- Drives the rotor of a mixing head at 18,000 rpm, clockwise from above; 1,000 a year.
- Zero is the underside of the guide bush, which has an 8.1 mm bore and is 15 mm long. The shaft must not rub on its ends.
- Rotor, below: 8 mm pilot bore from -1 to -5 mm, then M6 right-hand to -13 mm.
- Tube, 12 mm bore, from 15 to 167 mm. The shaft lifts out upward through it.
- Ball bearing 8 × 16 × 5 mm, underside at 170 mm, inner ring 10.6 mm outside. It carries the shaft's weight and the rotor's suction. A 0.5 mm shim and an 8 mm DIN 471 circlip lie on top.
- Motor coupling: 8.5 mm bore from 178 to 204.5 mm, with a 3.2 mm cross slot closed at 197 mm for a 3 × 14 mm pin. The shaft may rise only slightly.
- For stripping, a 6 mm spanner holds the shaft above the collar's top at 198.5 mm, against 1 N m.
- Running torque is at most 0.68 N m.
- Food contact, autoclave at 121 °C.

One turned piece keeps the rotor, bush and bearing seats on a common axis. Stainless steel 304 suits food and the autoclave.

- **Foot:** the 7.97 mm journal runs in the bush with 0.065 mm radial play, and its end also centres the rotor. The M6 thread tightens under drag. The body's shoulder stands 1 mm above the bush.
- **Body:** 10 mm leaves 1 mm to the tube and supports the bearing's inner ring without touching the outer. Alone over its 165 mm span, it would first bend at about (π/8) × 0.010 / 0.165² × 5,030 = 725 rev/s, against 300 in use. The overhanging rotor lowers this.
- **Bearing seat:** 8.006 mm for a press fit. The circlip in the groove above it stops the shaft dropping through.
- **Top:** a 2.97 mm cross hole at 195 mm grips the pin, which meets the slot's end after 0.5 mm of rise. Two milled flats, 6 mm across, start level with the collar's top.
- **Weakest section:** at the 4.6 mm thread relief, 1 N m gives at most 16 × 1,000 / (π × 4.6³) = 52 MPa in torsion.

CAD program (OpenSCAD, mm):

```openscad
// Inner shaft. It stands on z = 0, which is 13 mm below the bush's underside.
// HEAD_BEARING_Z, PIN_Z, SHAFT_TOP, TUBE_Z, ROTOR_TOP and SHAFT_Z count from a level 211 mm above that underside.

$fn = 96;

HEAD_L = 240;
HEAD_BEARING_W = 5;
HEAD_BEARING_Z = -41;
CIRCLIP_GROOVE = 0.9;
SHIM_T = 0.5;  // the shim keeps the circlip's ears off the bearing's outer ring
STATOR_FLOOR = 44;
END_GAP = 1;
BUSH_L = 15;
JOURNAL_D = 7.97;
ROTOR_L = 27;
CLAW_H = 15;
ROTOR_PILOT = 4;
PIN_HOLE = 2.97;
PIN_Z = -16;
SHAFT_TOP = -7.5;
FLATS = 6;  // spanner flats, which stand out of the collar
FLATS_L = 5;
TUBE_Z = STATOR_FLOOR - HEAD_L;
ROTOR_TOP = TUBE_Z - BUSH_L - END_GAP;
SHAFT_Z = ROTOR_TOP - (ROTOR_L - CLAW_H);
SHAFT_L = SHAFT_TOP - SHAFT_Z;
JOURNAL_Z = ROTOR_TOP - ROTOR_PILOT - SHAFT_Z;
SHOULDER_Z = TUBE_Z + END_GAP - SHAFT_Z;
SEAT_Z = HEAD_BEARING_Z - SHAFT_Z;
SHIM_Z = SEAT_Z + HEAD_BEARING_W;
CIRCLIP_Z = SHIM_Z + SHIM_T;
eps = 0.01;

// [diameter, z] or [diameter, z, chamfer]
SHAFT = [
    [0, 0], [6, 0, 0.7], [6, JOURNAL_Z - 1.6], [4.6, JOURNAL_Z - 1.6], [4.6, JOURNAL_Z],
    [JOURNAL_D, JOURNAL_Z, 0.3], [JOURNAL_D, SHOULDER_Z],
    [10, SHOULDER_Z, 0.5], [10, SEAT_Z], [8.006, SEAT_Z], [8.006, CIRCLIP_Z],
    [7.6, CIRCLIP_Z], [7.6, CIRCLIP_Z + CIRCLIP_GROOVE],  // k5 seat, DIN 471 groove
    [7.95, CIRCLIP_Z + CIRCLIP_GROOVE], [7.95, SHAFT_L, 0.5], [0, SHAFT_L]
];

function point(c) = [c[0] / 2, c[1]];
function toward(a, b, distance) = a + (b - a) * distance / norm(b - a);

module half_section(corners) {
    n = len(corners);
    polygon([
        for (i = [0 : n - 1])
            let (c = corners[i], p = point(c))
            each len(c) == 3
                ? [toward(p, point(corners[(i + n - 1) % n]), c[2]),
                   toward(p, point(corners[(i + 1) % n]), c[2])]
                : [p]
    ]);
}

difference() {
    rotate_extrude() half_section(SHAFT);

    translate([0, 0, PIN_Z - SHAFT_Z])
        rotate([0, 90, 0])
            cylinder(d = PIN_HOLE, h = 12, center = true);

    for (side = [0, 1])
        mirror([0, side, 0])
            translate([-5, FLATS / 2, SHAFT_L - FLATS_L])
                cube([10, 2, FLATS_L + eps]);
}
```
